This cover closes the right side of a lobby robot's base, over a sprung wheel. Measure x outward from the robot's vertical axis, y rearward from the wheel's axle and z from the floor.

- Neighbouring skirts: outside radius 230 mm, starting 37.2 degrees before and behind the axle.
- Wheel: 150 mm diameter, outer face at x = 226, hub boss 46 mm across and out to x = 233, centre at z = 75, moving 10 mm up and down. Keep 3 mm clear.
- Brackets meet the inside at radius 226.9, at z = 38 to 44 and 205 to 211.
- Scanner's view: open forward of y = -25, from z = 226 to 283. From y = -39 forward, a separate lip covers everything above.
- Drum edge above: z = 299 at the axle and forward, falling to 269 at y = 138.
- Range sensor: 28 mm, at y = 68, z = 260.
- Robot's half width: 275 mm at most.
- Trolley knocks, daily wiping. 200 a year; tool under 3,000 EUR.

The tyre's corner lies outside the 230 mm skin, so the panel needs a bulge and therefore curves two ways. Bending flat sheet cannot give that, and a mould would break the tool limit. I vacuum form 3 mm ABS over a plug and rout the edges and openings.

The bulge reaches x = 249. Its face is crowned to a 380 mm radius, which stiffens it against knocks. Its flank leans 22 degrees and its edge is rounded to 12 mm, so the sheet draws evenly and lets go of the plug. Towards the floor the bulge curves inward, and still clears the drooping tyre by about 3.7 mm and the hub boss by about 4.3 mm.

The panel runs from z = 30 to 298, and its rear top edge slopes to keep a 1 mm seam under the drum. The scanner's notch has 12 mm corners, which do not start cracks as sharp ones would. Routing also cuts the 28 mm sensor hole and two upright vents, 3 mm wide.

CAD program (CadQuery, mm):

```python
"""Right panel. It lies at negative x, as the program's x runs toward the robot's left; y and z are the brief's."""

import math
import cadquery as cq

RIM_R = 230  # outside radius of the panel and the skirts
WALL = 3
SEAM = 1
SKIRT_Z = 30
SIDE_AZ = 37  # the formed side panels meet the bent skirts this far before and behind the wheel axis
SLOT_Z = (226, 283)
SLOT_END_Y = -25
SLOT_CORNER_R = 12
LIP_END_Y = SLOT_END_Y - SLOT_CORNER_R - 1  # above the slot the panel ends here, 1 mm behind the lip
RIM_Z, REAR_RIM_Z = 299, 269  # lower edge of the drum, at the front and at the rear
DIP_Y = RIM_R * math.sin(math.radians(SIDE_AZ))
BULGE_X, BULGE_Z, BULGE_CROWN_R = 249, 122, 380
BULGE_FACE_R, BULGE_EDGE_R, BULGE_DRAFT = 90, 12, 22
VENT_Y, VENT_W, VENT_Z = 4, 3, (236, 282)
SONAR_Y = 68
SONAR_Z = 260
SONAR_D = 28


def polar(r, azimuth, centre=(0, 0)):
    a = math.radians(azimuth)
    return (centre[0] + r * math.cos(a), centre[1] + r * math.sin(a))


FAR = 1200


def block(x, y, z):
    """A box between three pairs of coordinates."""
    return cq.Workplane("XY", origin=(x[0], y[0], z[0])).box(
        x[1] - x[0], y[1] - y[0], z[1] - z[0], centered=False
    )


SIDE_EDGE_X = RIM_R * math.cos(math.radians(SIDE_AZ))


def bulge_profile(depth):
    """Half of the wheel bulge's section: x across the robot, and the distance from the bulge's middle."""
    centre, turn = (BULGE_X - BULGE_CROWN_R, 0), math.degrees(math.asin(BULGE_FACE_R / BULGE_CROWN_R))
    crown = [polar(BULGE_CROWN_R - depth, a, centre) for a in (0, turn / 2, turn)]
    corner = polar(BULGE_CROWN_R - BULGE_EDGE_R, turn, centre)
    edge = [polar(BULGE_EDGE_R - depth, a, corner) for a in (45, 90 - BULGE_DRAFT)]
    foot = polar(45, 180 - BULGE_DRAFT, edge[1])
    return (
        cq.Workplane("XY", origin=(0, 0, BULGE_Z))
        .moveTo(*crown[0])
        .threePointArc(crown[1], crown[2])
        .threePointArc(edge[0], edge[1])
        .lineTo(*foot)
        .lineTo(170, foot[1] - 12)
        .lineTo(170, 0)
        .close()
    )


def side_body(depth, past=4):
    crown_x = BULGE_X - BULGE_CROWN_R
    upper = bulge_profile(depth).revolve(90, (0, 0), (1, 0))
    lower = bulge_profile(depth).revolve(22, (crown_x, 0), (crown_x, 1))
    half = upper.union(lower, clean=False)
    bulge = half.union(half.mirror("XZ"), clean=False)
    return (
        cq.Workplane("XY", origin=(0, 0, SKIRT_Z - past))
        .circle(RIM_R - depth)
        .extrude(RIM_Z - SKIRT_Z + 2 * past)
        .rotate((0, 0, 0), (0, 0, 1), 180)
        .union(bulge, clean=False)
        .intersect(block((SIDE_EDGE_X - 6, FAR), (-FAR, FAR), (SKIRT_Z - past, FAR)), clean=False)
    )


def slot_notch():
    low, high = SLOT_Z
    return (
        cq.Workplane("YZ")
        .polyline([
            (-RIM_R, low), (SLOT_END_Y, low), (SLOT_END_Y, high),
            (LIP_END_Y, high), (LIP_END_Y, RIM_Z), (-RIM_R, RIM_Z),
        ])
        .close()
        .extrude(FAR)
        .edges("|X")
        .edges(">Y")
        .fillet(SLOT_CORNER_R)
    )


def make_left_panel():
    rim_dip = (
        cq.Workplane("YZ")
        .polyline([
            (0, RIM_Z - SEAM),
            (2 * DIP_Y, 2 * REAR_RIM_Z - RIM_Z - SEAM),
            (2 * DIP_Y, RIM_Z - SEAM),
        ])
        .close()
        .extrude(FAR)
    )
    vents = (
        cq.Workplane("YZ")
        .pushPoints([(s * VENT_Y, sum(VENT_Z) / 2) for s in (1, -1)])
        .slot2D(VENT_Z[1] - VENT_Z[0], VENT_W, 90)
        .extrude(FAR)
    )
    sonar = cq.Workplane("YZ").center(SONAR_Y, SONAR_Z).circle(SONAR_D / 2).extrude(FAR)
    return (
        side_body(0)
        .cut(side_body(WALL), clean=False)
        .intersect(block((SIDE_EDGE_X, FAR), (-FAR, FAR), (SKIRT_Z, RIM_Z - SEAM)), clean=False)
        .cut(slot_notch(), clean=False)
        .cut(rim_dip, clean=False)
        .cut(vents, clean=False)
        .cut(sonar, clean=False)
    )


result = make_left_panel().mirror("YZ")
```
